A breaker's charged mechanism is held by a cradle, and the cradle by this latch. When the trip bar turns, the latch must let go at once; on the next reset it must catch again. It does so through 8,000 transfers, greased, beside parts at up to 110 °C.

All positions are from the latch's pivot, a fixed 5 mm pin, with x along the breaker and y out from its back.

- Cradle: 3 mm thick, pivoted at (86, 25). Its nose, at (5, 15), pushes outward along y with an estimated 240 N when a fault blows the contacts open.
- Trip bar: axis at (−26, 6). Its sear ends in a flat 10 mm from that axis, 1 mm wide and 10 mm long, facing 55° up from x. It should feel as little of the load as possible.
- Return spring: about 20 N, pulling from a 2 mm pin in the latch toward (32, −3).

A reset presses the cradle 4° past the latch, nose inward, and the latch then rests against the nose. From there it needs to swing 14° clear: 4° to the sear and 10° beyond, where its heel must still miss the trip bar's 10 mm round. Make 6,000 a year.

The trip bar should hold back a large force with a small one, so the latch is a lever with a short arm at the nose and a long one at the sear. The hook overlaps the nose by 2 mm, from x 5 to 7, so the load acts about 6 mm from the pivot. The heel bears on the sear along a line 24.7 mm from it. That leaves 240 × 6 / 24.7 = 58 N.

The heel's face stands square to the sear's radius. Its push therefore goes through the trip bar's axis, and of this load only friction resists tripping.

The hook carries 240 / (2 × 3) = 40 MPa, but on edges that slide at every reset. So the latch is blanked from 3 mm C45, as thick as the cradle, and hardened for hook and heel.

The pivot is reamed to 5.1 for free running. The spring's pin sits 7.2 mm out from the pivot, where its pull swings the hook back over the nose.

CAD program (CadQuery, mm):

```python
"""Latch, drawn about its pivot with its heel on the sear.

The places named _AT count from the middle of the breaker's back.
"""

from math import cos, radians, sin
import cadquery as cq


def polar(radius, angle, origin=(0, 0)):
    return (origin[0] + radius * cos(radians(angle)), origin[1] + radius * sin(radians(angle)))


def turned(point, angle, origin=(0, 0)):
    """Where a point of a lever lies when the lever stands at that angle on its pivot."""
    return polar(point[1], angle + 90, polar(point[0], angle, origin))


def less(point, origin):
    return (point[0] - origin[0], point[1] - origin[1], *point[2:])


RUN = 0.1  # play of a pin in a reamed hole
LEAD_IN = 0.4  # gap between the nose's corner and the hook's root
PIN = 5
LINK_W = 10
CRADLE_T = 3  # also of the latch
CRADLE_AT = (36, 80)
RESET_THROW = 4  # a reset presses the cradle so many degrees past the latch
NOSE_AT, NOSE_CATCH = (-45, 70), 2
LATCH_AT = (-50, 55)
LATCH_SET = 4
LATCH_EYE = (0.5, 7.2)
ANCHOR_D = 2
TRIP_AT = (-76, 61)
SEAR_ANGLE = 55
SEAR_R = 10
SEAR_CATCH = 1


def outline(points):
    """A polygon of (x, y) corners; a third number rounds that corner."""
    corners = [p[:2] for p in points]
    sketch = cq.Sketch().polygon([*corners, corners[0]])
    for x, y, radius in (p for p in points if len(p) == 3):
        sketch = sketch.reset().vertices(cq.selectors.NearestToPointSelector((x, y, 0))).fillet(radius)
    return sketch.reset()


(nx, ny), bar = less(NOSE_AT, LATCH_AT), less(TRIP_AT, LATCH_AT)
heel = [turned((SEAR_R + run, SEAR_CATCH / 2), SEAR_ANGLE, bar) for run in (7, 0)]
rest = turned(less(turned(less(NOSE_AT, CRADLE_AT), RESET_THROW, CRADLE_AT), LATCH_AT), LATCH_SET)
hook = [(rest[0], 0), rest, (nx - LEAD_IN, ny), (nx + NOSE_CATCH, ny), (nx + NOSE_CATCH, ny + 1), (nx - 1, ny + 5, 2)]

boss = cq.Workplane("XY").circle(LINK_W / 2).extrude(CRADLE_T / 2, both=True)
latch = (
    cq.Workplane("XY")
    .placeSketch(outline([*hook, (*heel[0], 3), heel[1], turned((SEAR_R, -22), SEAR_ANGLE, bar)]))
    .extrude(CRADLE_T / 2, both=True)
    .union(boss)
    .faces(">Z")
    .workplane(origin=(0, 0, 0))
    .pushPoints([(0, 0)])
    .hole(PIN + RUN)
    .pushPoints([LATCH_EYE])
    .hole(ANCHOR_D)
)

result = latch
```
